- M3 × 8 pan-head screws are blown through a hose. This part joins the hose to a metal body at either end, so screws pass it in both directions. Nothing may catch a 5.6 mm head.
- Datum: the body's face, on the hose's axis.
- Body: threaded M9 × 0.5 for 6 mm, then 8.5 mm bore to 7 mm deep. A 6.2 mm passage goes on from there.
- Hose: 8 mm outside, 6.5 mm bore, thin and easily crushed.
- A bought M12 × 1 union nut with a ferrule for 8 mm hose grips it. The ferrule needs a conical mouth, 9 mm narrowing to 8.1 mm over 2 mm.
- Air pulses at up to 0.5 MPa. The hose tugs as the machine moves.
- A fitter changes hoses with spanners.
- 800 a year.

Every change of bore must open ahead of the screw or lead it in by a cone. The main bore is 6.1 mm, just under the body's 6.2 mm, and its inner end flares to 6.6 mm. The flare leads in a screw that comes from the body. A screw that goes into the body needs a cone there: a square edge on the passage stands only 0.05 mm outside the line of the bore, and play in the M9 thread can bring it inside, where it may catch a head. The designer of the body that receives the screws is therefore asked to countersink the mouth of its 6.2 mm passage at 90° to 6.8 mm, 0.3 mm deep. The countersink's rim stands 0.35 mm outside the line of the bore, and clears the 6.6 mm flare. The body that sends the screws needs no countersink.

The hose goes 8 mm into an 8.1 mm socket and butts on a step. The step's bore is 6.8 mm, wider than the hose's 6.5 mm, and a funnel then narrows it to 6.1 mm. In the other direction the hose's edge stands 0.2 mm outside the line of the bore.

The union nut tightens against the nipple's end, 16 mm from the body, so it cannot crush the hose however hard it is turned.

It is turned from 12 mm hexagon bar in 303 stainless. The hexagon stays 4 mm high for a spanner, and the M12 thread just fits within its flats. The stub is plunged and threaded behind it, with 1.1 mm of wall beside the thread. It stops 0.1 mm short of the body's step, so the hexagon seats first.

CAD program (FreeCAD, mm):

```python
"""Hose nipple."""

import math

import FreeCAD as App
import Part
from FreeCAD import Vector

STUB_M = 9
STUB_SEAT = 7
NIPPLE_BORE, NIPPLE_HEX, NIPPLE_L, HOSE_SEAT = 6.1, (12, 4), 16, 8
UNION_M = 12
UNION_CORE = 10.6
STUB_Z, NIPPLE_THREAD_Z, STUB_CORE = (-5, -1), (6, NIPPLE_L), 8.3
FERRULE_CONE = ((4.5, NIPPLE_L), (4.05, NIPPLE_L - 2))  # radius and height: the union nut's ferrule closes on the hose in it
HOSE_SOCKET = (*FERRULE_CONE, (4.05, HOSE_SEAT), (3.4, HOSE_SEAT), (NIPPLE_BORE / 2, HOSE_SEAT - 1))  # the hose butts on a step and a funnel follows, so that no edge stops a screw


def hexagon(across, zs):
    radius = across / math.sqrt(3)
    points = [Vector(radius * math.cos(math.radians(a)), radius * math.sin(math.radians(a)), min(zs)) for a in range(0, 360, 60)]
    face = Part.Face(Part.makePolygon(points + points[:1]))
    return face.extrude(Vector(0, 0, max(zs) - min(zs)))


def spun(points):
    """A body of revolution about z, from (radius, z) points."""
    corners = [Vector(u, 0, v) for u, v in points]
    face = Part.Face(Part.makePolygon(corners + corners[:1]))
    return face.revolve(Vector(0, 0, 0), Vector(0, 0, 1), 360)


r, core, stub, union, tip, (across, high) = NIPPLE_BORE / 2, STUB_CORE / 2, STUB_M / 2, UNION_M / 2, 0.1 - STUB_SEAT, NIPPLE_HEX
part = spun([(0, tip), (core, tip), (core, STUB_Z[0] - stub + core), (stub, STUB_Z[0]), (stub, STUB_Z[1]), (core, STUB_Z[1]), (core, 0), (UNION_CORE / 2, 0),
             (UNION_CORE / 2, NIPPLE_THREAD_Z[0]), (union, NIPPLE_THREAD_Z[0]), (union, NIPPLE_L - 0.6), (union - 0.6, NIPPLE_L), (0, NIPPLE_L)])
part = part.fuse(hexagon(across, (0, high))).removeSplitter()
part = part.cut(spun([(0, tip), (r + 0.25, tip), (r, tip + 0.25), *HOSE_SOCKET[::-1], (0, NIPPLE_L)]))

result = part.removeSplitter()
Part.show(result)
```
